An operator console and a push bar stand on two posts at the front of a sprayer cart, and this is the left one. Heights are from the ground: it can be fixed to a floor plate at 288 to 293 mm, to the bulkhead behind it up to 446 mm, and to a tie on its outer side at 452 mm; the console's back wall is fixed to its front, 25 mm ahead of the bulkhead, from 708 mm up, and the 25 mm square push bar meets its inner side, centred at 1,099.5 mm. A push of 300 N fore or aft may come wholly on this post, and a warning lamp sits on its outer side at 948 mm, with two screws 96 mm apart and a lead that must reach the console; 100 posts are needed a year, for outdoor use.

Above the tie the post is a cantilever 647 mm long, so 300 N gives 194 Nm. The console's position sets a depth of 25 mm. A 25 x 25 x 2 mm tube has a section modulus of about 1,230 mm³, which makes 158 MPa: comfortable in S355.

The tube is sawn to 829 mm. It starts 5 mm below the floor plate, for a weld there, and ends flush with the push bar's top at 1,112 mm.

The lamp's lead runs through the tube's corner: an 8 mm hole in the outer wall and another in the front wall, both at 948 mm. Two 2.8 mm pilot holes take tapping screws, so no nut is needed inside a closed tube. All four are drilled in a jig before welding, and the post is powder coated with the frame.

The part in OpenSCAD (millimetres):

```openscad
// Left post. z = 0 is its lower end, 283 mm above the ground; x points forward, and y to its outer side.

$fn = 96;

TAPPING_PILOT = 2.8;
TUBE_WALL = 2;
TUBE_R = 3;
POST = 25;
POST_Z0 = 283;
POST_TOP = 1112;
FLASHER_Z = 948;
FLASHER_PITCH = 96;
FLASHER_LEAD = 8;
FLASHER_SHIFT = 3;
eps = 0.01;

module rounded_rectangle(w, h, r) {
    offset(r = r) square([w - 2 * r, h - 2 * r], center = true);
}

module box_tube(w, h, wall, length) {
    linear_extrude(height = length)
        difference() {
            rounded_rectangle(w, h, TUBE_R);
            rounded_rectangle(w - 2 * wall, h - 2 * wall, TUBE_R - wall);
        }
}

// Drills down from z = 0, through one wall.
module bore(d) {
    translate([0, 0, -TUBE_WALL - 1])
        cylinder(d = d, h = TUBE_WALL + 1 + eps);
}

module outer_hole(d, z, across = 0) {
    translate([across, POST / 2, z - POST_Z0]) rotate([-90, 0, 0]) bore(d);
}

module front_hole(d, z, across = 0) {
    translate([POST / 2, across, z - POST_Z0]) rotate([0, 90, 0]) bore(d);
}

difference() {
    box_tube(POST, POST, TUBE_WALL, POST_TOP - POST_Z0);

    for (way = [-1, 1])
        outer_hole(TAPPING_PILOT, FLASHER_Z + way * FLASHER_PITCH / 2);
    outer_hole(FLASHER_LEAD, FLASHER_Z, FLASHER_SHIFT);
    front_hole(FLASHER_LEAD, FLASHER_Z, FLASHER_SHIFT);
}
```
